- Lower half of a slide-in battery pack that latches in a drone.
- Datum: middle of the tunnel's front stop, on its floor; y rearward, z up.
- Tunnel: 31.2 wide, mouth at y = 80.4. Floor 1.2 thick, with a latch window 13 wide from y = 68.7 to 81.7, open to a fingertip below.
- Lid: meets the case at z = 6.7; screws at x = ±10.6, y = 3.8 and 69.4.
- Cell: 25 x 55 x 10, centre at x = -1.2, y = 37.1.
- Two 1.3 mm leads pass the cell on the +x side.
- Board: underside z = 4.1, y = 66.1 to 88.7.
- Connector: 14 x 7, inside the front; opening centred at z = 6.7.
- Rear openings at z = 6.7: Micro-USB (x = 7.6), button (-8.6), lamp (-0.6).
- Crashes mustn't release the pack, about 38 g.
- 100,000 a year.

The latch settles material and layout. ABS bends enough for a sprung tongue, so latch and case are one injection moulding. All end openings are cut by the seam with the lid, so the tool needs no slides.

- The tongue is 12 mm wide, 15.8 mm long and 1.25 mm thick, cut free on three sides. Its catch drops 1.0 mm behind the window's rear edge. Lifting it by that much at 15.1 mm strains the root by 1.5 x 1.25 x 1.0 / 15.1² = 0.8%. A ramp lets the catch ride in by itself; pressing the same catch through the window frees the pack.
- The case is 30.2 mm wide, at least 0.4 mm clear of the tunnel at each side, with 1.0 mm walls. Ribs on its tail give the fingers hold.
- Low walls at both ends keep the cell from sliding into connector or board in a crash. A taller wall beside it makes a channel about 1.5 mm wide for the leads.
- Two small tabs set the lid square.

The part in FreeCAD (millimetres):

```python
"""Pack case, in the drone's coordinates: the brief's datum lies at x = 0, y = -24, z = 3.5."""

import FreeCAD as App
import Part
from FreeCAD import Vector
from math import radians, tan

DRAFT = 1.0
PIN_DRAFT = 0.6
CLEAR_D = 1.6
HEAD_D = 3.2
TOWER_D = 5.2
BOARD_T = 1
CONTACT_X = 3.5
CONTACT_H = 4
PACK_HALF, PACK_Y, PACK_Z, PACK_SEAM, PACK_WALL, PACK_R = 15.1, (-23.95, 66), (3.7, 16.5), 10.2, 1.0, 2
CELL = (25, 55, 10)
CELL_AT = (-1.2, 13.1)
CELL_PLAY = 0.3
CELL_WALL, CELL_WALL_TOP, CHANNEL_Y, CHANNEL_TOP = 0.95, 8.6, (-11, 26.5), 12  # walls at both its ends, and beside it a channel for the output leads
GRIPS = [(61.2, 62.4, 0.7), (64.2, 66, 1.5)]  # ribs for the fingers on either side of its tail: from, to and height
PACK_SCREWS, PACK_SEAT = [(s * 10.6, y) for y in (-20.2, 45.4) for s in (1, -1)], 6.4
PACK_BOARD_Z = 7.6
LATCH_HALF = 6
LATCH_Y = (42.2, 58)
LATCH_T = 1.25
LATCH_SLOT = 1
CATCH_Y = (52, 56.2, 57.3)
CATCH_H = 1.2
SOCKET_HALF, SOCKET_L = 7, 7
LAMP_X = -0.6
USB_X, USB_OPENING = 7.6, (8.4, 3.4)  # Micro-USB B, plug 6.85 x 1.8
BUTTON_X = -8.6
BUTTON = (7, 2.8)


def slope(angle):
    return tan(radians(angle))


def block(x, y, z):
    """A box between three pairs of limits."""
    return Part.makeBox(*(abs(b - a) for a, b in (x, y, z)), Vector(min(x), min(y), min(z)))


def pin(x, y, z0, z1, d, draft=PIN_DRAFT):
    """An upright round of diameter d at z0, which narrows toward z1 by its draft."""
    base, way, h = Vector(x, y, z0), Vector(0, 0, z1 - z0), abs(z1 - z0)
    if draft:
        return Part.makeCone(d / 2, d / 2 - h * slope(draft), h, base, way)
    return Part.makeCylinder(d / 2, h, base, way)


def across(points, x):
    """A side outline in y and z, run between two limits in x."""
    corners = [Vector(x[0], y, z) for y, z in points]
    return Part.Face(Part.makePolygon(corners + corners[:1])).extrude(Vector(x[1] - x[0], 0, 0))


def lengthwise(points, y):
    """An outline in x and z, run between two limits in y."""
    corners = [Vector(x, y[0], z) for x, z in points]
    return Part.Face(Part.makePolygon(corners + corners[:1])).extrude(Vector(0, y[1] - y[0], 0))


def pad(x, y, z0, z1, r=0, draft=DRAFT):
    """A drafted rectangle between limits in x and y, narrowing from z0 to z1."""
    (x0, x1), (y0, y1) = sorted(x), sorted(y)
    h = abs(z1 - z0)
    d = h * slope(draft)
    if not r:
        sections = []
        for z, s in ((z0, 0), (z1, d)):
            corners = [Vector(x0 + s, y0 + s, z), Vector(x1 - s, y0 + s, z), Vector(x1 - s, y1 - s, z), Vector(x0 + s, y1 - s, z)]
            sections.append(Part.makePolygon(corners + corners[:1]))
        return Part.makeLoft(sections, True, True)

    # Two crossing bars, with a quarter of a cone in each corner
    bar = lengthwise([(x0, z0), (x1, z0), (x1 - d, z1), (x0 + d, z1)], (y0 + r, y1 - r))
    parts = [across([(y0, z0), (y1, z0), (y1 - d, z1), (y0 + d, z1)], (x0 + r, x1 - r))]
    low, high = (r, r - d) if z1 > z0 else (r - d, r)
    up = Vector(0, 0, 1)
    for cx, cy, turn in [(x1 - r, y1 - r, 0), (x0 + r, y1 - r, 90), (x0 + r, y0 + r, 180), (x1 - r, y0 + r, 270)]:
        base = Vector(cx, cy, min(z0, z1))
        corner = Part.makeCone(low, high, h, base, up, 90)
        corner.rotate(base, up, turn)
        parts.append(corner)
    return bar.fuse(parts).removeSplitter()


def pair(solid):
    return [solid, solid.mirror(Vector(0, 0, 0), Vector(1, 0, 0))]


def sunk_hole(x, y, mouth, seat, end):
    """A counterbore from mouth to seat, and the clearance hole on to end."""
    way = 1 if end > seat else -1
    return [pin(x, y, seat, mouth, HEAD_D - 0.2, -PIN_DRAFT), pin(x, y, seat - way * 0.5, end + way * 0.5, CLEAR_D, 0)]


def pack_half(wall=0.0):
    """The case below its seam, or with a wall the room in it."""
    half = PACK_HALF - wall
    p = pad((-half, half), (PACK_Y[0] + wall, PACK_Y[1] - wall), PACK_SEAM, PACK_Z[0] + wall, PACK_R - wall)
    if not wall:
        p = p.makeFillet(0.6, [e for e in p.Edges if e.CenterOfMass.z < PACK_Z[0] + 1e-3])
        p = p.fuse([pad((-half - h, half + h), (y0, y1), PACK_SEAM, PACK_Z[0] + 0.8, 0.5) for y0, y1, h in GRIPS]).removeSplitter()
    return p


def pack_openings():
    """For the contact blades in front; for the Micro-USB plug, the power button and the lights at the rear."""
    front, rear = (PACK_Y[0] - 1, PACK_Y[0] + PACK_WALL + 0.2), (PACK_Y[1] - PACK_WALL - 0.2, PACK_Y[1] + 1)
    holes = [(0, 2 * CONTACT_X + 3, CONTACT_H + 0.8, front), (USB_X, *USB_OPENING, rear), (BUTTON_X, BUTTON[0] + 0.4, BUTTON[1] + 0.4, rear), (LAMP_X, 1.8, 1.8, rear)]
    return [block((x - w / 2, x + w / 2), y, (PACK_SEAM - h / 2, PACK_SEAM + h / 2)) for x, w, h, y in holes]


def make_pack_case():
    floor, socket_end = PACK_Z[0] + PACK_WALL, PACK_Y[0] + PACK_WALL + SOCKET_L + 0.2
    p = pack_half().cut([pack_half(PACK_WALL), *pack_openings()])

    # The latch: a tongue cut free on three sides, with the release button as its catch
    slot = block((-LATCH_HALF - LATCH_SLOT, LATCH_HALF + LATCH_SLOT), (LATCH_Y[0], LATCH_Y[1] + LATCH_SLOT), (PACK_Z[0], floor))
    p = p.cut(slot.cut(block((-LATCH_HALF, LATCH_HALF), LATCH_Y, (PACK_Z[0], floor))))
    p = p.fuse(block((-LATCH_HALF, LATCH_HALF), (LATCH_Y[0] - 1, LATCH_Y[1]), (floor - 0.2, PACK_Z[0] + LATCH_T))).removeSplitter()
    catch = [(CATCH_Y[0], PACK_Z[0]), (CATCH_Y[1], PACK_Z[0] - CATCH_H), (CATCH_Y[2], PACK_Z[0] - CATCH_H), (CATCH_Y[2], PACK_Z[0])]
    p = p.fuse(across(catch, (-LATCH_HALF + 0.6, LATCH_HALF - 0.6))).removeSplitter()

    for x, y in PACK_SCREWS:
        top = PACK_BOARD_Z + BOARD_T * (y < 0)
        p = p.fuse(pin(x, y, top, floor - 0.2, TOWER_D - 0.2, -PIN_DRAFT)).removeSplitter()
        if y < 0:
            p = p.fuse(pad((x - 2.1, x + 2.1), (PACK_Y[0] + 0.5, y), floor - 0.2, top)).removeSplitter()
        p = p.cut(sunk_hole(x, y, PACK_Z[0] - 1, PACK_SEAT, top))

    # Walls at both ends of the cell, and the one that parts it from the output leads
    wall, side, reach = PACK_HALF - PACK_WALL, CELL_AT[0] + CELL[0] / 2 + CELL_PLAY - 0.1, CELL[1] / 2 + CELL_PLAY
    p = p.fuse([pad((-wall - 0.5, side + CELL_WALL), (CELL_AT[1] + s * reach, CELL_AT[1] + s * (reach + CELL_WALL)), floor - 0.2, CELL_WALL_TOP, draft=0.5) for s in (1, -1)]).removeSplitter()
    p = p.fuse(pad((side, side + CELL_WALL + 0.05), CHANNEL_Y, floor - 0.2, CHANNEL_TOP, draft=0.5)).removeSplitter()

    # A fence round the socket, and ledges under the board
    p = p.fuse(pad((-SOCKET_HALF - 1.2, SOCKET_HALF + 1.2), (PACK_Y[0] + 0.5, socket_end + 0.5), floor - 0.2, floor + 2.4)).removeSplitter()
    p = p.cut(block((-SOCKET_HALF - 0.15, SOCKET_HALF + 0.15), (PACK_Y[0] + PACK_WALL + 0.1, socket_end), (floor, floor + 3)))
    p = p.fuse(pair(pad((wall - 2.4, wall - 1.4), (PACK_Y[1] - 5, PACK_Y[1] - 0.5), floor - 0.2, PACK_BOARD_Z))).removeSplitter()

    # Tabs that set the lid square
    y = PACK_SCREWS[0][1]
    p = p.fuse(pair(pad((wall - 1.3, wall + 0.5), (y - 0.6, y + 0.6), floor - 0.2, PACK_SEAM))).removeSplitter()
    p = p.fuse(pair(pad((wall - 1.1, wall - 0.1), (y - 0.5, y + 0.5), PACK_SEAM, PACK_SEAM + 1.2))).removeSplitter()
    return p


result = make_pack_case()
Part.show(result)
```
